- The hub of a front wishbone: it swings on a fixed pin, 20 mm in diameter and 180 mm long, between two shims.
- Two flanged plastic bushes run on the pin, one at each end. Their bodies are 30 mm across and 35 mm long; their flanges are 37 mm across and 4.7 mm thick and lie outside the sleeve. A rubber V-ring round each flange seals against the shim.
- The arm holds the sleeve either by two upright 6 mm flanges, 75 mm each side of its middle, or by an 8 mm plate, 156 mm wide, lying along it. Both are cut to suit.
- Load in a full stop: 14 kN across the axis at each bush, in opposite directions; a pothole triples it.
- Grease must reach both bushes from an M6 nipple.
- Room: 46 mm across. Mud and water.
- 12,000 a year.

Pin and bush flanges set the length: 180 - 2 x 4.7 leaves 170.6 mm, and 170 gives 0.6 mm of end play.

The sleeve is sawn from S355 tube, 38 x 4.5, which welds to the arm. Welding pulls a bore out of line, so it is sawn over length, then faced and bored afterwards. The tube's 29 mm bore leaves metal to cut the seats to 29.92 mm, a press fit for the 30 mm bushes. The bushes' middles lie about 7 mm from the arm's flanges, so a full stop bends the sleeve to only about 30 MPa, and a pothole to about 90.

Each seat is 36 mm deep, 1 mm more than the bush. The room between the bushes holds grease, fed by one tapped hole at the middle.

The model, in build123d:

```python
"""Pivot sleeve."""

import math
from build123d import *

SLEEVE_D = 38
SLEEVE_T = 4.5
SLEEVE_L = 170
BUSH_D = 30
BUSH_L = 35
BUSH_TIGHT = 0.08
NIPPLE_D = 6
SUB = Mode.SUBTRACT
FLIP = Rot(180, 0, 0)
HERE = Location()
STANDING = (Align.CENTER, Align.CENTER, Align.MIN)
SIDE = Plane.YZ


def tan(degrees):
    return math.tan(math.radians(degrees))


def boss(diameter, start, end, spots=((0, 0),), plane=Plane.XY, mode=Mode.ADD, draft=0):
    """Cylinders along the plane's normal; with draft they narrow from start to end."""
    with Locations(*(plane.location * Pos(u, v, start) * (FLIP if end < start else HERE) for u, v in spots)):
        if draft:
            Cone(diameter / 2, diameter / 2 - abs(end - start) * tan(draft), abs(end - start), align=STANDING, mode=mode)
        else:
            Cylinder(diameter / 2, abs(end - start), align=STANDING, mode=mode)


def holes(diameter, start, end, spots=((0, 0),), plane=Plane.XY, draft=0):
    boss(diameter, start, end, spots, plane, SUB, draft)


with BuildPart() as sleeve:
    boss(SLEEVE_D, -SLEEVE_L / 2, SLEEVE_L / 2)
    holes(SLEEVE_D - 2 * SLEEVE_T, -SLEEVE_L / 2, SLEEVE_L / 2)
    for end in (-1, 1):  # faced and bored after welding
        holes(BUSH_D - BUSH_TIGHT, end * SLEEVE_L / 2, end * (SLEEVE_L / 2 - BUSH_L - 1))
    holes(NIPPLE_D, 0, SLEEVE_D, plane=SIDE)  # grease fills the room between the bushes, and leaves past their seals

result = sleeve.part
```
